Both flanks of a robot's forked forearm are open: one shows a belt, the other cables. Each needs a cover that keeps fingers and beer splashes out and wipes clean. With two on every arm, that's 1,600 a year.

Datum: the wrist's axis at the forearm's mid-plane, X forward, Y outward, Z up. The casting's rim lies at Y46. Its outline is a 38 mm radius round the axis, widening backward to Z±41 at X−122, where it ends at a turning seam. The stationary cover beyond the seam stands at Y55, and the two should look like one surface. On both flanks M3 threads lie at X−117 Z0 and at X−25 Z±34. The screws have 6.9 mm collars. Pulleys and cables come out as far as Y51.

The outline and the three screws are symmetrical about Z0, so one shape fits both flanks when turned over. One mould then makes all 1,600 in ABS, which is tough, and smooth enough to wipe.

It is a shallow tray, 160 mm long. The outer face at Y55 continues the neighbouring cover; a 2 mm wall puts the inside at Y53, 2 mm clear of the pulleys. The sides have 3° of draft. A 6 mm chamfer runs round the outer edge except at the seam, where the surface must carry on straight.

The screws sit about 5 mm from the edge. A closed 8 mm well there would leave a wall of 1 mm or less, too thin to fill well, so the wells are notches open to the edge. They form in the direction the mould opens and need no slides. Their floors are 3 mm thick and rest on the casting under the screw collars.

CAD program (CadQuery, mm):

```python
"""Fork cover."""

import math
import cadquery as cq

FOREARM = 210
CLEAR = {2.5: 2.9, 3: 3.4, 4: 4.5, 5: 5.5, 8: 9}
WELL_D = 8.5
COVER_DRAFT = 1.5
SEAM_X = 88
SEAM_HALF = 43.5
FOREARM_HALF = 55
ELBOW_COVER_DRAFT = 3
FOREARM_EDGE = 6
FORK_BACK = SEAM_X - FOREARM
FORK_R = 38
FORK_HALF = 46
FORK_CROWN = 2.5
FORK_COVER_SCREWS, FORK_COVER_WALL = [(-117, 0), (-25, 34), (-25, -34)], 2
LEFT = cq.Vector(0, 1, 0)


def peg(x, z, d, y0, y1, draft=COVER_DRAFT):
    """A round boss or well along Y, d across at y0; with a positive draft it widens toward y1."""
    height = y1 - y0
    end = d / 2 + height * math.tan(math.radians(draft))
    return cq.Workplane(obj=cq.Solid.makeCone(d / 2, end, height, cq.Vector(x, y0, z), LEFT))


def drafted(wire, height, draft):
    """A prism that narrows along LEFT."""
    top = wire.offset2D(-height * math.tan(math.radians(draft)), "intersection")[0]
    return cq.Workplane(obj=cq.Solid.makeLoft([wire, top.translate(LEFT * height)]))


def fork_outline(y, inset=0, back=FORK_BACK):
    radius, half = FORK_R - inset, SEAM_HALF - FORK_CROWN - inset
    lean = 2 * math.atan((half - radius) / -FORK_BACK)
    x, z = radius * math.sin(lean), radius * math.cos(lean)
    nose = cq.Edge.makeThreePointArc(cq.Vector(x, y, -z), cq.Vector(radius, y, 0), cq.Vector(x, y, z))
    lower, upper = [
        cq.Edge.makeTangentArc(cq.Vector(x, y, way * z), cq.Vector(-z, 0, way * x), cq.Vector(back, y, way * half))
        for way in (-1, 1)
    ]
    end = cq.Edge.makeLine(cq.Vector(back, y, half), cq.Vector(back, y, -half))
    return cq.Wire.assembleEdges([nose, upper, end, lower])


def fork_cover_skin(inset=0):
    outline = fork_outline(FORK_HALF, inset, FORK_BACK + inset)
    return (
        drafted(outline, FOREARM_HALF - FORK_HALF - inset, ELBOW_COVER_DRAFT)
        .faces(">Y")
        .edges("not <X")
        .chamfer(FOREARM_EDGE - 0.6 * inset)
        .edges()
        .filter(
            lambda e: e.Center().y > FORK_HALF + 1
            and e.Center().x > FORK_BACK + 10
            and abs(e.tangentAt(0.5).y) < 0.1
        )
        .fillet(3.5 - inset)
    )


def fork_cover_wells():
    """The wells are notches, open to the cover's edge."""
    bosses, wells = [], []
    for x, z in FORK_COVER_SCREWS:
        dx, dz = (0, math.copysign(5, z)) if z else (-5, 0)
        for found, d, y in (
            (bosses, WELL_D + 3, FORK_HALF),
            (wells, WELL_D - 0.5, FORK_HALF + FORK_COVER_WALL + 1),
        ):
            notch = cq.Workplane("XZ", origin=(x + dx, y, z + dz)).slot2D(10 + d, d, 90 if z else 0)
            found.append(drafted(notch.val(), 12, -COVER_DRAFT))
    return bosses, wells, [peg(x, z, CLEAR[3], FORK_HALF, FORK_HALF + FORK_COVER_WALL + 1) for x, z in FORK_COVER_SCREWS]


def make_fork_cover():
    bosses, wells, holes = fork_cover_wells()
    room = fork_cover_skin(FORK_COVER_WALL)
    for boss in bosses:
        room = room.cut(boss)
    cover = fork_cover_skin().cut(room)
    for tool in wells + holes:
        cover = cover.cut(tool)
    return cover


result = make_fork_cover()
```
